Cable runs between the two sides of a burial blade on plain plastic rollers, 75 mm in diameter. We want the fixed axle on which such a roller turns; its bore will be made to suit you.

The blade's painted sides stand 224.6 mm apart, each 12.7 mm thick with a 17.5 mm hole on the axle's line. The cable way is open below. To free a cable, the crew takes the axles out downward on deck, and puts them back for the next job, so each must slip in without force. The cable presses with up to 1 kN. The axle runs wet with seawater and sand. Seven a year.

The axle has to come out often and must not rust into its roller, so it is 316 bright bar, 38.1 mm, used with its surface as bought. That leaves only sawing and tapping.

It is 223.6 mm long, 1 mm less than the gap, and slips in past the paint. An M16 thread, 32 mm deep in each end, takes a bolt through the side's hole. Nothing sticks out between the sides, so the axle drops straight down once the two bolts are out.

Bending doesn't settle the diameter: 1 kN at mid-span gives 56 Nm, or about 10 MPa. The end face does. Around the 17.5 mm hole it leaves a ring 10 mm wide that bears on the side plate, and the thread has 11 mm of metal round it.

CAD program (FreeCAD, mm):

```python
"""Gate axle."""

import FreeCAD as App
import Part
from FreeCAD import Vector
import math


def tand(angle):
    return math.tan(math.radians(angle))


SIDES = (-1, 1)  # starboard, port
T13 = 12.7
PITCH = {3: 0.5, 5: 0.8, 8: 1.25, 10: 1.5, 12: 1.75, 16: 2, 20: 2.5, 24: 3}
CORE = {3: 2.5, 5: 4.2, 8: 6.8, 10: 8.5, 12: 10.2, 16: 14, 24: 21}  # tap drills
BLADE_HALF = 125
BLADE_IN = BLADE_HALF - T13
GATE_GAP = 2 * BLADE_IN
GATE_PLAY = 1
GATE_AXLE = GATE_GAP - GATE_PLAY  # it slips in between the painted sides
AXLE_D = 38.1
AXLE_TAP = 32


def tapped_hole(origin, normal, d, depth):
    """A blind thread under the plane, drilled three pitches deeper."""
    core, drilled = CORE[d] / 2, depth + 3 * PITCH[d]
    down = normal * -1
    thread = Part.makeCylinder(d / 2, depth, origin, down)
    drill = Part.makeCylinder(core, drilled - depth, origin + down * depth, down)
    tip = Part.makeCone(core, 0, core / tand(70), origin + down * drilled, down)
    return thread.multiFuse([drill, tip])


length = GATE_AXLE

part = Part.makeCylinder(AXLE_D / 2, length)
for s, z in zip(SIDES, (0, length)):
    part = part.cut(tapped_hole(Vector(0, 0, z), Vector(0, 0, s), 16, AXLE_TAP))

result = part.removeSplitter()
Part.show(result)
```
